A carried suitcase of 640 by 480 mm needs an outer skin for each half, 100,000 a year, red and leather-like. Heights count from the middle plane of the shut case. The rim stands in a frame slot with its floor at 33 mm and its mouth at 42 mm. The slot's outer wall lies 6.1 mm inside an outline of 480 by 640 mm with 60 mm corners; the slot is 3.2 mm wide, of which a lining takes 0.8 mm, and a barb presses on the skin's inner face at 37 mm. Each half may reach 110 mm and must hold 22.5 litres and 10 kg. Two feet are fixed to one long side, 199 mm either side of the middle and 73 mm up, and two straps to each long side, at 110 mm and 51.5 mm up, all with 3 mm rivets. A foot may take 250 N. Use is from -20 to +50 °C.

The skin is large, thin and plain, so I vacuum-form it from grained ABS sheet. One tool serves both halves, because the shape is symmetrical end to end.

Formed sheet has one wall and no bosses. The slot leaves 2.4 mm beside the lining, so the wall is 2.2 mm. The sheet stretches by about a third in area, so it starts at about 3 mm.

The shell runs from 33 to 100 mm, which together with the frame gives each half about 25 litres. Its sides lean 7 degrees to leave the tool. The skirt in the slot leans only 1 degree, since the slot is straight. Plan corners of about 54 mm follow the frame, and the top edge has a 30 mm radius, so that the sheet doesn't thin too far there. The top is crowned at 3,200 mm radius, because a flat panel of this size would drum and dent.

Six holes of 3.1 mm take the rivets of feet and straps. They are drilled in a jig after trimming.

The part in CadQuery (millimetres):

```python
"""Shell."""

from math import cos, radians, sin, tan
import cadquery as cq

WIDTH, HALF, CORNER = 480, 100, 60
LENGTH = 640
CROWN, CROWN_X, EDGE, LEAN = 3200, -110, 30, 7
SHELL_IN = 6.3  # the leather grain is left smooth
WALL = 2.2
SKIRT_DRAFT = 1
FRAME = 42
RIM = 33
RIVET_HOLE = 3.1
FOOT_Y = 199
FOOT_Z = 73
STRAP_Y = 110
STRAP_RIVET_Z = 51.5


def wall_depth(z):
    return SHELL_IN + (z - FRAME) * tan(radians(LEAN))


def on_wall(y, z):
    """On the long side with the feet, at -x, z pointing out."""
    return cq.Plane(
        origin=(wall_depth(z) - WIDTH / 2, y, z),
        xDir=(0, 1, 0),
        normal=(-cos(radians(LEAN)), 0, sin(radians(LEAN))),
    )


def rivet_hole(y, z):
    return cq.Workplane(on_wall(y, z)).circle(RIVET_HOLE / 2).extrude(2 * WALL, both=True)


def dome(inset):
    """A shell's solid shape, with its walls and crown set in."""
    depth = SHELL_IN + inset
    plan = (
        cq.Sketch()
        .rect(WIDTH - 2 * depth, LENGTH - 2 * depth)
        .vertices()
        .fillet(CORNER - depth)
    )
    frame = cq.Workplane("XY", origin=(0, 0, FRAME))
    crown = (
        cq.Workplane("XZ", origin=(CROWN_X, 0, HALF - CROWN))
        .circle(CROWN - inset)
        .extrude(LENGTH, both=True)
    )
    skirt = frame.placeSketch(plan).extrude(RIM - FRAME, taper=-SKIRT_DRAFT)
    return (
        frame.placeSketch(plan)
        .extrude(HALF - FRAME + 5, taper=LEAN)
        .intersect(crown)
        .faces(">Z")
        .edges()
        .fillet(EDGE - inset)
        .union(skirt)
    )


shell = dome(0).cut(dome(WALL))

for end in (-1, 1):
    shell = shell.cut(rivet_hole(end * FOOT_Y, FOOT_Z))

for y in (-STRAP_Y, STRAP_Y):
    hole = rivet_hole(y, STRAP_RIVET_Z)
    shell = shell.cut(hole).cut(hole.rotate((0, 0, 0), (0, 0, 1), 180))

result = shell
```
